Design the housing for the thrust bearings of a small ball-screw slide. Datum is the aluminium body's rear face; "ahead" means into the body.

The body has a 20 bore and two M3 threads, 26.4 apart. A matched bearing pair, 13 across and 10 long together, starts 9.5 ahead of the datum. A ring nut, M15 × 0.75, clamps its outer rings from behind with a nose 12.8 across and 2.3 long. A 6.8 collar on the screw turns inside, ahead of the bearings.

The travelling nut holder comes to 13 ahead of the datum, where it must meet a urethane bumper, 19.4 × 2, with a 14 bore under a 0.9 lip and 15.3 elsewhere. This piece carries that bumper. Behind the datum, the motor housing has a pocket 34 across, cut to 26 wide with corners of radius 5, and 7 deep, which is to be centred from here.

Loads: 466 N rearward in use, about 1,150 N either way in a crash. 1,500 pieces a year.

This piece centres the bearings and the motor housing on the body's bore, so spigot, flange, bearing seat and thread are turned in one chucking. It is free-cutting steel: it grows with the bearing rings when warm and gives the fine thread a firm hold.

The spigot is 19.97 in the body's 20 bore. The flange is 33.94 across and 5 thick, and fits the housing's pocket with 0.06 of play. Flats 23 apart let it into the narrow way of that pocket.

The seat is as long as both bearings, so each outer ring is held over its full width. It ends at a lip 1.5 thick with a 10.5 bore. In a crash at the rear stop the lip sees 1,150 / (π × 13 × 1.5) = 19 MPa in shear.

In front, a 14 neck and a 14.9 collar hold the bumper. They end 0.6 below its face, which leaves the urethane room to yield.

The model, in build123d:

```python
"""Bearing holder. Its spigot centres in the body's bore, and its flange centres the motor housing.

Z = 0 is the spigot's front face, 11 ahead of the body's rear face, and Z runs rearward.
Sizes that end in _AT are places from the body's front face.
"""

import math
from build123d import *

STROKE = 50
OVERTRAVEL = 1  # to each bumper
LEAD_IN = 0.5
EDGE_BREAK = 0.3
PITCH = {2: 0.4, 2.5: 0.45, 3: 0.5, 4: 0.7, 5: 0.8, 6: 1}
CLEARANCE = {2: 2.4, 3: 3.4, 5: 5.8}
BODY_L = 102.5
FRONT_RING_L = 4
WIPER_T = 3
WIPER_AT = FRONT_RING_L
BUSH_L = 8
BUSH_AT = WIPER_AT + WIPER_T
BORE_D = 20
BORE_AT = BUSH_AT + BUSH_L
BUMPER_T = 2
NECK_D, NECK_L, NECK_COLLAR_D = 14, 1, 14.9
HOLDER_AT = BORE_AT + BUMPER_T + OVERTRAVEL + STROKE
HOLDER_L = 20.5
BEARING_D = 13
BEARING_W = 5
SHOULDER_BORE = 10.5
STUB_L = 1.4  # carries the rear bumper, and leaves it room to yield
SUPPORT_AT = HOLDER_AT + HOLDER_L + OVERTRAVEL + BUMPER_T
SUPPORT_D, SUPPORT_LIP = BORE_D - 0.03, 1.5
BEARING_AT = SUPPORT_AT + SUPPORT_LIP
RETAINER_AT = BEARING_AT + 2 * BEARING_W
FLANGE_D, FLANGE_FLATS, FLANGE_SCREWS = 33.94, 23, 26.4
RETAINER_THREAD = 15
RETAINER_PITCH = 0.75
RETAINER_DEEP = 4.5  # in the holder; thread is left over for a matched pair that is up to 0.5 narrower
SEAT_THREAD_DEEP, SEAT_CORE_DEEP = 3, RETAINER_DEEP - EDGE_BREAK  # the seat is as long as both bearings
UP = (Align.CENTER, Align.CENTER, Align.MIN)
DOWN = (Align.CENTER, Align.CENTER, Align.MAX)
POINT = math.tan(math.radians(31))  # height of a 118 degree drill point for each mm of radius
FLANGE_HOLES = [(-FLANGE_SCREWS / 2, 0), (FLANGE_SCREWS / 2, 0)]


def drill_point(d, deep):
    """The cone that a twist drill leaves, at the current places."""
    with Locations((0, 0, -deep)):
        Cone(0, d / 2, d / 2 * POINT, align=DOWN, mode=Mode.SUBTRACT)


def tapped_hole(d, deep, drilled, pitch=None, flat=False):
    """A blind thread with its tap drill, at the current places."""
    core = d - (pitch or PITCH[d])
    Cylinder(d / 2, deep, align=DOWN, mode=Mode.SUBTRACT)
    Cylinder(core / 2, drilled, align=DOWN, mode=Mode.SUBTRACT)
    if not flat:
        drill_point(core, drilled)


def rim(part, d, z):
    """The circular edges of that diameter at that height."""
    return [e for e in part.edges().filter_by(GeomType.CIRCLE) if abs(2 * e.radius - d) < 1e-4 and abs(e.arc_center.Z - z) < 1e-4 and abs(e.normal().Z) > 0.99]


def bumper_neck(length):
    """A groove and a collar in front of the face at Z = 0."""
    Cylinder(NECK_D / 2, NECK_L, align=DOWN)
    with Locations((0, 0, -NECK_L)):
        Cylinder(NECK_COLLAR_D / 2, length - NECK_L, align=DOWN)


SUPPORT_L = RETAINER_AT + RETAINER_DEEP - SUPPORT_AT
FLANGE_FROM = BODY_L - SUPPORT_AT

with BuildPart() as holder:
    bumper_neck(STUB_L)
    Cylinder(SUPPORT_D / 2, FLANGE_FROM, align=UP)
    with Locations((0, 0, FLANGE_FROM)):
        Cylinder(FLANGE_D / 2, SUPPORT_L - FLANGE_FROM, align=UP)
    with Locations((0, 0, SUPPORT_L)):
        CounterBoreHole(SHOULDER_BORE / 2, BEARING_D / 2, SUPPORT_L - SUPPORT_LIP)
        tapped_hole(RETAINER_THREAD, SEAT_THREAD_DEEP, SEAT_CORE_DEEP, RETAINER_PITCH, flat=True)
    chamfer(rim(holder, SUPPORT_D, 0) + rim(holder, FLANGE_D, SUPPORT_L), LEAD_IN)
    chamfer(rim(holder, BEARING_D, SUPPORT_L - SEAT_CORE_DEEP), EDGE_BREAK)
    chamfer(rim(holder, NECK_COLLAR_D, -STUB_L), EDGE_BREAK / 2)
    Box(2 * FLANGE_D, FLANGE_FLATS, 4 * SUPPORT_L, mode=Mode.INTERSECT)
    with Locations(*FLANGE_HOLES):
        Hole(CLEARANCE[3] / 2)

result = holder.part
```
